The preload of a precision bearing pair is set by tightening a nut on the screw shaft until the inner rings meet. It must then stay put through reversals with up to 1,270 N of thrust, and come off for service without harm to the shaft.
- Shaft thread M12 × 1; beyond it the shaft is 10 mm.
- The nut bears on a ground collar 16 mm across, whose face lies 1.5 mm inside a fixed ring with a 24 mm bore.
- A coupling begins 8.5 mm from the collar's face.
- The space around is a 45 mm bore, reached from its open end, over the shaft, and from above through an opening 32 mm wide.
- The bearing face must run square to the thread.
- 500 a year.

A torque tool has to come along the shaft, so the nut is a plain hexagon, 19 mm across flats, for a tube socket. Slotted ring nuts would need a special spanner that dealers may not have.

The hexagon must start outside the fixed ring, or the socket could not reach over all of it. A nose 16 mm across and 1.5 mm long reaches in to the collar and matches its face. The total length of 8 mm leaves 0.5 mm to the coupling.

It is sawn and turned from C45 hexagon bar. Nose and thread are cut in one chucking, so the face runs square and does not bend the shaft as it tightens.

For locking there is one radial M3 thread through a flat, in the middle of the hexagon's length. A set screw with a brass tip goes in there, reached through the opening above: it grips the shaft thread without marking it. A second jam nut would not fit in the length.

CAD program (build123d, mm):

```python
"""Lock nut. M12 x 1, with a nose at z = 0 that bears on the collar."""

from functools import cache
from build123d import *

MOUTH = 0.3  # lead-in of tapped and reamed holes
FIXED_BEARING = (12, 28, 8)  # 7001A, a matched pair, back to back; the lock nut closes the inner rings' gap, which sets the preload
COLLAR_D = 16
LOCK_NUT_AF, LOCK_NUT_L, LOCK_NUT_NOSE, LOCK_SCREW_AT = 19, 8, 1.5, 4.75
LOW = (Align.CENTER, Align.CENTER, Align.MIN)
TO_PLUS_Y = (-90, 0, 0)
DOWN = (180, 0, 0)


def turned(*outline):
    """A solid of revolution about z, from its (radius, z) outline."""
    with BuildPart() as solid:
        with BuildSketch(Plane.XZ):
            Polygon(*outline, align=None)
        revolve(axis=Axis.Z)
    return solid.part


@cache
def through_hole(d, depth, mouth=MOUTH):
    return turned((0, 0), (d / 2 + mouth, 0), (d / 2, -mouth), (d / 2, -depth), (0, -depth))


with BuildPart() as nut:
    Cylinder(COLLAR_D / 2, LOCK_NUT_NOSE, align=LOW)
    with BuildSketch(Plane.XY.offset(LOCK_NUT_NOSE)):
        RegularPolygon(LOCK_NUT_AF / 2, 6, major_radius=False)
    extrude(amount=LOCK_NUT_L - LOCK_NUT_NOSE)
    with Locations(Location((0, 0, 0), DOWN)):
        add(through_hole(FIXED_BEARING[0], LOCK_NUT_L), mode=Mode.SUBTRACT)
    with Locations(Location((0, 0, LOCK_SCREW_AT), TO_PLUS_Y)):
        Cylinder(3 / 2, LOCK_NUT_AF, align=LOW, mode=Mode.SUBTRACT)

result = nut.part
```
